- Keeps a sandwich toaster's lid shut while the filling pushes back with 60 N; a thumb frees it with 20 N at most. It must snap shut by itself.
- Datum: its pivot line on the lid handle's front. Lid shut; "down" is toward the base.
- Lid: open-sided seats 3.9 wide, in ribs from x ±17.05 to ±19.45, closed by a cover 2 below the pivot. The cover's front edge, in the pivot's plane, spans 2 to 5 below it and can serve as a stop.
- Spring: 4.5 outside, 0.8 wire, 10 long fitted, 22 N, about 10 N/mm; axis 4 above the pivot, far end 7 behind it.
- Base: a recess 35 wide. Its ledge has a front face 1.8 in front of the pivot and an underside 16.5 below.
- The lid's notch is 33 wide and allows 12° of swing.
- Warm, greasy hands; 100,000 a year.

A 32 mm wide lever hangs from two stubs, 3.6 across, and bows out round the ledge. The hook reaches 1.6 mm under the ledge with 0.5 mm of play in height. Its load acts about 1 mm in front of the pivot, so the pull swings it further in.

The bow is 2.4 thick at its crown and thins to about 1.75 above the hook, some 12 mm below the pivot. At 60 N it sees most there: 60 x 5.6 / (32 x 1.75² / 6), about 21 MPa. Glass-filled PA6 carries that and stands the snapping. It is injection moulded, with hook, ears and spring peg lying so that two mould halves release them.

The spring turns the hook inward until the heels on the ears meet the cover's edge. The tip is 28.5 mm below the pivot, so the thumb starts it with 22 x 4 / 28.5 = 3 N. With 60 N on the hook, a friction of 0.3 brings that to 17 to 19 N, close to the limit, so it has to be tested.

The tip is bevelled 0.9 x 2 on its inner side, so it rides over the ledge and does not land on top of it.

The part in CadQuery (millimetres):

```python
"""Latch. +Z points down, toward the base, and -Y to the front; the pivot line lies at y = -177, z = -6.5."""

import math

import cadquery as cq

DRAFT = 1
NOSE = -186
HANDLE_TOP = -1.5
COVER_T = 3
COVER_BACK = HANDLE_TOP - COVER_T
LATCH_W = 32
LATCH_T = 2.4
HOOK = 1.8
HOOK_PLAY = 0.5
LEDGE_Y = -179
LEDGE_Z = -10
LATCH_TOP, LATCH_BOW, LATCH_KNEE, LATCH_TIP = (-180.2, -15.4), (-186, -2), (-182.6, 14.5), (-182.4, 22)
TIP_T, TIP_LAND, TIP_LEAD = 1.8, 0.9, 2  # the tip is bevelled on the inside, so that it finds the ledge's front
PIVOT_Y, PIVOT_Z, STUB_D, STUB_L, EAR_T = -177, COVER_BACK - 2, 3.6, 3.5, 2.4
SPRING_D = 4.5
SPRING_Y = -180
SPRING_Z = -10.5


def latch_sides(w=LATCH_W):
    """What lies between two faces w apart at the pivot, which draw together toward the front."""
    back, depth = PIVOT_Y + 3, 15
    front_w = w - 2 * depth * math.tan(math.radians(DRAFT))
    return (
        cq.Workplane("XY")
        .polyline([(-w / 2, back), (-front_w / 2, back - depth), (front_w / 2, back - depth), (w / 2, back)])
        .close()
        .extrude(80, both=True)
    )


(ty, tz), (by, bz), (ky, kz), (py, pz), t, catch = LATCH_TOP, LATCH_BOW, LATCH_KNEE, LATCH_TIP, LATCH_T, HOOK_PLAY - LEDGE_Z

# ears that carry the stubs; their heels rest on the cover's edge
ears = (
    cq.Workplane("YZ")
    .polyline([(by + 2, PIVOT_Z - 2.3), (PIVOT_Y, PIVOT_Z - STUB_D / 2), (PIVOT_Y, HANDLE_TOP - 0.8), (by + 1, HANDLE_TOP - 0.5)])
    .close()
    .extrude(LATCH_W, both=True)
    .cut(latch_sides(LATCH_W - 2 * EAR_T))
)

# a rib between the ears carries the spring's push
rib = (
    cq.Workplane("YZ")
    .polyline([(by + 2, PIVOT_Z - 2.8), (SPRING_Y, PIVOT_Z - 2.2), (SPRING_Y, PIVOT_Z - 0.4), (by + 2, PIVOT_Z - 0.3)])
    .close()
    .extrude(LATCH_W, both=True)
)

# the bow, with its hook and lead-in
bow = (
    cq.Workplane("YZ")
    .moveTo(*LATCH_TOP)
    .spline([(by + 1.5, bz - 7.5), LATCH_BOW, (by + 1.5, bz + 8), LATCH_KNEE], includeCurrent=True)
    .lineTo(*LATCH_TIP)
    .lineTo(py + TIP_LAND, pz)
    .lineTo(py + TIP_T, pz - TIP_LEAD)
    .lineTo(ky + t, kz + 2.5)
    .lineTo(LEDGE_Y + HOOK, catch + 0.9)
    .lineTo(LEDGE_Y + HOOK, catch)
    .lineTo(ky + t - 1.2, catch - 0.05)
    .spline([(by + t, bz), (by + t + 1.2, bz - 6.5), (ty, tz + 3)], includeCurrent=True)
    .close()
    .extrude(LATCH_W, both=True)
)

tip_round = (
    cq.Workplane("XZ")
    .moveTo(-LATCH_W / 2, kz)
    .threePointArc((0, pz - 0.2), (LATCH_W / 2, kz))
    .lineTo(LATCH_W / 2, pz + 1)
    .lineTo(-LATCH_W / 2, pz + 1)
    .close()
    .extrude(-NOSE + 5)
)

latch = ears.union(rib).union(bow).intersect(latch_sides()).cut(tip_round)

for s in (-1, 1):
    stub = (
        cq.Workplane("YZ", origin=(s * (LATCH_W + STUB_L - EAR_T) / 2, PIVOT_Y, PIVOT_Z))
        .circle(STUB_D / 2)
        .extrude((STUB_L + EAR_T) / 2, both=True)
    )
    latch = latch.union(stub)

spring_seat = cq.Workplane("XZ", origin=(0, SPRING_Y, SPRING_Z)).circle(SPRING_D / 2).extrude(2.3)
spring_pin = cq.Workplane(
    obj=cq.Solid.makeCone(1.35, 1, 4, pnt=cq.Vector(0, SPRING_Y, SPRING_Z), dir=cq.Vector(0, 1, 0))
)

result = latch.union(spring_seat).union(spring_pin)
```
